The mouth of a square vacuum chamber needs a flange that seats the door's gasket and holds the chamber in its cabinet. Measure from the chamber's axis.

- Chamber walls: stainless 304, 229 mm square inside, 239 mm outside. The joint to them must be vacuum-tight.
- Silicone gasket: 248 mm square outside, 228 mm inside. A rib on its back, 4.5 mm wide and 1.5 mm high on a 238 mm square with corners of radius 4 mm, must hold it when the door opens.
- Under vacuum the door's glass presses on that square with 5.7 kN.
- A loose frame, 228 mm square with corners of radius 6 mm, slides through the opening.
- The cabinet's 1.2 mm front lies on the seat's plane, outside a 249 mm square. Eight M4 screws enter from the front, at (±73, ±132) and (±132, ±73). There is no access behind.
- Cabinet posts stand 142.8 mm either side of the axis.
- Oxygen plasma reaches the inner edge.
- Quantity: 150 a year.

One flat ring serves as gasket seat, weld joint and mounting. It is cut from quarter-inch 304 plate, then drilled, tapped and grooved. Welding pulls a thin ring out of flat, so the seat is ground afterwards, to 6 mm.

The opening is 229 mm, flush with the walls. The vacuum seam then lies open to the torch just inside the mouth, and the loose frame passes with 0.5 mm a side.

The gasket's 238 mm square runs over the ends of the chamber's walls, which lie between 229 and 239 mm. The 5.7 kN therefore goes straight into them and hardly bends the ring.

A groove 4 mm wide and 2 mm deep grips the 4.5 mm rib without letting it touch bottom.

The outside is 280 mm square, 8 mm beyond the screws' axes and 2.8 mm clear of the posts. Nuts could not be held behind it, so the M4 threads are cut in the flange, outside the walls.

CAD program (OpenSCAD, mm):

```openscad
// Chamber flange. Its opening is flush with the walls, so the vacuum seam lies open to the torch just inside it.

$fn = 96;

ROOM = 229;
FLANGE_W = 280;
FLANGE_T = 6;
FLANGE_R = 12;
ROOM_R = 3;  // rounds its opening over the corner welds
LIP_W = 228;
FLANGE_SCREWS = [for (a = [-73, 73], b = [-132, 132]) each [[a, b], [b, a]]];
GASKET_W = 248;
SEAL_LINE = (GASKET_W + LIP_W) / 2;
GASKET_GROOVE = [4, 2];  // width, depth
GROOVE_R = 4;
eps = 0.01;

module oblong(w, h, r) {
    offset(r = r)
        square([w - 2 * r, h - 2 * r], center = true);
}

// A band of width w along the door's seal line.
module square_ring(w, r) {
    difference() {
        oblong(SEAL_LINE + w, SEAL_LINE + w, r + w / 2);
        oblong(SEAL_LINE - w, SEAL_LINE - w, r - w / 2);
    }
}

module holes(a, b, d, spots) {
    for (spot = spots)
        translate([spot[0], spot[1], a - eps])
            cylinder(d = d, h = b - a + 2 * eps);
}

difference() {
    translate([0, 0, -FLANGE_T])
        linear_extrude(FLANGE_T)
            difference() {
                oblong(FLANGE_W, FLANGE_W, FLANGE_R);
                oblong(ROOM, ROOM, ROOM_R);
            }
    translate([0, 0, -GASKET_GROOVE[1]])
        linear_extrude(GASKET_GROOVE[1] + eps)
            square_ring(GASKET_GROOVE[0], GROOVE_R);
    holes(-FLANGE_T, 0, 4, FLANGE_SCREWS);
}
```
